A surveying instrument stands on a tripod by a cast zinc foot plate. This part gives the tripod's screw its thread in the middle of that plate.

- Thread: 5/8 inch, 11 threads an inch, right through, because a plummet looks down through it.
- The plate is 8 mm thick at this point, with a 22 mm bore. Its underside, the datum, must bear on the tripod head.
- Two spring plates, 1.6 mm together, lie on top of the foot plate and leave a 25.4 mm hole.
- Free height: up to 20 mm above the datum.
- Load: the screw is tightened by hand and pulls down with up to 1,500 N. It is done up several times a day, often with grit in the thread.
- 3,000 a year.

The screw pulls downward, so the part needs a shoulder on top of the plate; a plain bush would rely on its press fit alone. I turn it from brass bar, which cuts a clean thread, doesn't rust and runs well against a steel screw.

The lower part is 22.04 mm across, a light press in the 22 mm bore that stops it turning. The flange is 25 mm, just inside the spring plates' hole. It bears on a ring from 22 to 25 mm, 111 mm², so 1,500 N make 14 MPa on the zinc.

The body runs from 0.3 to 16.3 mm above the underside. The 0.3 mm keeps it off the tripod head, so that the plate does the bearing. Sixteen millimetres give nearly seven turns of thread, twice what the plate's own thickness would offer. Small chamfers lead it into the bore and take off the top edge.

The model, in FreeCAD:

```python
"""Tripod nut."""

import FreeCAD as App
import Part
from FreeCAD import Vector

FOOT_HEIGHT = 8
TRIPOD_THREAD = 25.4 * 5 / 8
TRIPOD_NUT_D, TRIPOD_NUT_TOP = 22, 16.3


def section(profile):
    """Half a turned piece, through corners (r, z); a third number is a chamfer."""
    corners = []
    for before, (r, z, *edge), after in zip(profile[-1:] + profile, profile, profile[1:] + profile[:1]):
        corner = Vector(r, 0, z)
        if edge:
            for near in (before, after):
                direction = (Vector(near[0], 0, near[1]) - corner).normalize()
                corners.append(corner + direction * edge[0])
        else:
            corners.append(corner)
    return Part.Face(Part.makePolygon(corners + corners[:1]))


def turn(profile):
    return section(profile).revolve(Vector(0, 0, 0), Vector(0, 0, 1), 360)


TRIPOD_NUT = [(TRIPOD_THREAD / 2, 0.3), (TRIPOD_NUT_D / 2 + 0.02, 0.3, 0.4),
              (TRIPOD_NUT_D / 2 + 0.02, FOOT_HEIGHT), (12.5, FOOT_HEIGHT), (12.5, TRIPOD_NUT_TOP, 0.4), (TRIPOD_THREAD / 2, TRIPOD_NUT_TOP)]

result = turn(TRIPOD_NUT)
Part.show(result)
```
